- Window over the position indicator on top of a valve actuator, to be read from above and from all sides.
- Heights are from the actuator's flat top, 78 × 54 mm. Four M4 holes there, on 50 × 25 mm, take screws with 8 mm heads.
- A domed rotor, 18.2 mm in radius about a point 8.5 mm up, turns 90 degrees on the shaft. It is only pushed on, and must not lift off.
- Between rotor and window stands a fixed black mask, glued into the window, 20.15 mm in outer radius about the same point. A slot of 5.7 × 2.7 mm through its crown must hold it in line.
- Indoors, dust and splashes, −20 to +80 °C, occasional knocks.
- Yearly need: 5,000.

To be read from every side the window follows the rotor: a hemisphere on a short skirt, moulded in clear polycarbonate, which stands knocks. Its outer radius is 22 mm and its wall 1.8 mm, which leaves 0.05 mm round the mask.

A flat peg, 5.5 × 2.5 mm, hangs from the inside of the crown. It passes through the mask's slot and keeps the mask from turning. It ends 0.6 mm above the rotor, so the rotor cannot climb off its shaft.

The flange is 63 × 36 mm and 4.5 mm high, hollowed from below to a 2 mm top so that it cools evenly with the dome. Solid corners remain round the four screw holes, where the heads press. The holes are at least 4.5 mm, for M4.

Everything inside opens downward, and the skirt has 1.5 degrees of draft, so the mould needs no slides.

CAD program (OpenSCAD, mm):

```openscad
// Dome.

$fn = 96;

TOP_HOLES = [50, 25];
DOME_R = 22;
DOME_Z = 8.5;
DOME_WALL = 1.8;
BASE_L = 63;
BASE_W = 36;
BASE_T = 4.5;
PEG_KEY = [5.5, 2.5];
ROTOR_R = 18.2;

eps = 0.01;

module rounded_rect(size, r) {
    offset(r = r) offset(delta = -r) square(size, center = true);
}

// four copies at the corners of a centred rectangle
module at_corners(size) {
    for (x = [-1, 1], y = [-1, 1])
        translate([x * size[0] / 2, y * size[1] / 2]) children();
}

// A hemisphere about the dome's centre on a drafted skirt.
module dome_shape(r, foot) {
    x = r * cos(1.5);
    z = DOME_Z + r * sin(1.5);
    steps = 48;
    rotate_extrude($fn = 192)
        polygon(concat(
            [[0, foot], [x + (z - foot) * tan(1.5), foot]],
            [for (i = [0 : steps])
                let (a = 1.5 + (90 - 1.5) * i / steps)
                [r * cos(a), DOME_Z + r * sin(a)]]
        ));
}

module base() {
    r = 3;
    hull()
        at_corners([BASE_L - 2 * r, BASE_W - 2 * r])
            cylinder(h = BASE_T, r1 = r, r2 = r - BASE_T * tan(1));
}

module corners() {
    at_corners([TOP_HOLES[0] + 6, TOP_HOLES[1] + 6])
        rounded_rect([14, 14], 4);
}

module pocket() {
    translate([0, 0, -eps])
        linear_extrude(BASE_T - 2 + eps)
            difference() {
                rounded_rect([BASE_L - 2 * DOME_WALL, BASE_W - 2 * DOME_WALL], 1.2);
                circle(DOME_R);
                corners();
            }
}

module screw_holes() {
    at_corners(TOP_HOLES)
        translate([0, 0, -eps])
            cylinder(h = BASE_T + 2 * eps, r1 = 2.25, r2 = 2.35);
}

// keys the mask and keeps the rotor on its shaft
module key() {
    translate([0, 0, DOME_Z + ROTOR_R + 0.6])
        linear_extrude(DOME_R - ROTOR_R - 1.3)
            hull()
                for (x = [-1, 1])
                    translate([x * (PEG_KEY[0] - PEG_KEY[1]) / 2, 0])
                        circle(d = PEG_KEY[1]);
}

union() {
    difference() {
        union() {
            difference() {
                base();
                pocket();
            }
            dome_shape(DOME_R, 0);
        }
        dome_shape(DOME_R - DOME_WALL, -eps);
        screw_holes();
    }
    key();
}
```
